The shaft in a honing guide carries the roller's sleeve and is pulled and turned by a knob to change the bevel. A spring pushes it towards +y.

Datum y = 0 at the roller's middle, shaft at rest:

- Frame lugs: y = −31 to −34.2, bored 4 mm; y = 31 to 34.2, bored 5 mm. The shaft goes in from the positive side.
- Sleeve: 5 mm bore, from y = −25.2 to 30.3, with an M3 set screw at 27.3. The screw must also fix the sleeve's place along the shaft.
- Knob: 4 mm bore with a flat bottom at y = −52.9, and an M3 set screw at −50.4 on the opposite side from the sleeve's.

The pull must stop at 2.8 mm, with both lugs still filled. The roller brings 80 N; a knock brings 100 N sideways at the knob's end, y = −56.6. Water and grit get in. 6,000 a year.

The knock decides the material. It acts 22.4 mm outside the lug, so the 3.96 mm end sees 2,240 N mm / 6.1 mm³ = 367 MPa. Soft stainless would bend; 420 hardened to 48 HRC has ample margin and also resists grit.

The shaft is 91.9 mm long. It steps from 3.96 to 4.96 mm at y = −28.2, so the shoulder meets the near lug after exactly 2.8 mm of pull. The far end stands out to y = 39, and its full diameter still fills the lug when pulled.

Two flats, 0.5 mm deep, lie on opposite sides. The sleeve's is 3.2 mm long, just over the screw's width, and so places the sleeve along the shaft. The knob's is 5.5 mm long and runs out at the end, because there the shaft's end on the bore's bottom sets the place.

The order is: turn, mill the flats, harden, then grind centreless for 0.04 mm of running play.

The wheel can't grind a square inner corner at the step. A wheel corner of 0.2 mm leaves a fillet that catches in the near lug's bore about 0.1 mm before the shoulder seats. So a relief 0.5 mm wide and 3.76 mm in diameter lies beside the shoulder, turned before hardening with a tool corner of at most 0.1 mm. When the knob is pulled, the relief enters the near lug, and the 3.96 mm end still fills 2.7 of the lug's 3.2 mm. The knock brings at most 2,240 N mm / 5.2 mm³ = 430 MPa at the relief, which the hardened 420 still bears easily.

The part in CadQuery (millimetres):

```python
"""Shaft. z = 0 is its knob end, at the brief's y = -52.9, and z runs towards +y. The step meets the near lug when the knob is pulled. A flat lies under each set screw; the sleeve's is just longer than its screw is wide, and so places the sleeve."""

import math

import cadquery as cq

LUG_IN = 31
LUG_OUT = 34.2
ROLLER_L = 51.5
FLANGE_RECESS = 4.2
SLEEVE_L = 55.5
FLANGE_L = 3.5
SHAFT_D, JOURNAL_D, SHAFT_END, SHAFT_DOME, RUN = 5, 4, 39, 1.5, 0.04
FLAT_DEEP, SLEEVE_FLAT, KNOB_FLAT, PULL, END_FLOAT = 0.5, 3.2, 5.5, 2.8, 0.3
KNOB_BORE_L, KNOB_SCREW_AT, KNOB_GAP = 18.5, 16, 0.2  # the shaft's end seats on the bore's flat bottom
RELIEF_W, RELIEF_D = 0.5, 3.76  # beside the step, for the grinding wheel's corner
SLEEVE_Y = -ROLLER_L / 2 + FLANGE_RECESS - FLANGE_L - END_FLOAT / 2
SLEEVE_SCREW_AT = SLEEVE_L - 3
KNOB_Y = -LUG_OUT - KNOB_GAP
SHAFT_Y = KNOB_Y - KNOB_BORE_L
SHAFT_L, SHAFT_STEP = SHAFT_END - SHAFT_Y, PULL - LUG_IN - SHAFT_Y
FLATS = [(1, SHAFT_D, SLEEVE_Y + SLEEVE_SCREW_AT - SHAFT_Y, SLEEVE_FLAT), (-1, JOURNAL_D, KNOB_BORE_L - KNOB_SCREW_AT, KNOB_FLAT)]  # side, diameter, place, length


def dome_radius(d, rise):
    return (d * d / 4 + rise * rise) / (2 * rise)


r, thin = (SHAFT_D - RUN) / 2, (JOURNAL_D - RUN) / 2
dome_r = dome_radius(2 * r, SHAFT_DOME)
half = math.asin(r / dome_r) / 2  # angle from the axis to the middle of the dome's arc

shaft = (
    cq.Workplane("XZ")
    .moveTo(0, 0)
    .lineTo(thin - 0.3, 0)
    .lineTo(thin, 0.3)
    .lineTo(thin, SHAFT_STEP - RELIEF_W)
    .lineTo(RELIEF_D / 2, SHAFT_STEP - RELIEF_W)
    .lineTo(RELIEF_D / 2, SHAFT_STEP)
    .lineTo(r - 0.2, SHAFT_STEP)
    .lineTo(r, SHAFT_STEP + 0.4)
    .lineTo(r, SHAFT_L - SHAFT_DOME)
    .threePointArc((dome_r * math.sin(half), SHAFT_L - dome_r * (1 - math.cos(half))), (0, SHAFT_L))
    .close()
    .revolve(360, (0, 0), (0, 1))
)
for side, d, place, long in FLATS:
    shaft = shaft.cut(cq.Workplane("XY").box(2, SHAFT_D, long).translate((side * (d / 2 - FLAT_DEEP + 1), 0, place)))

result = shaft
```
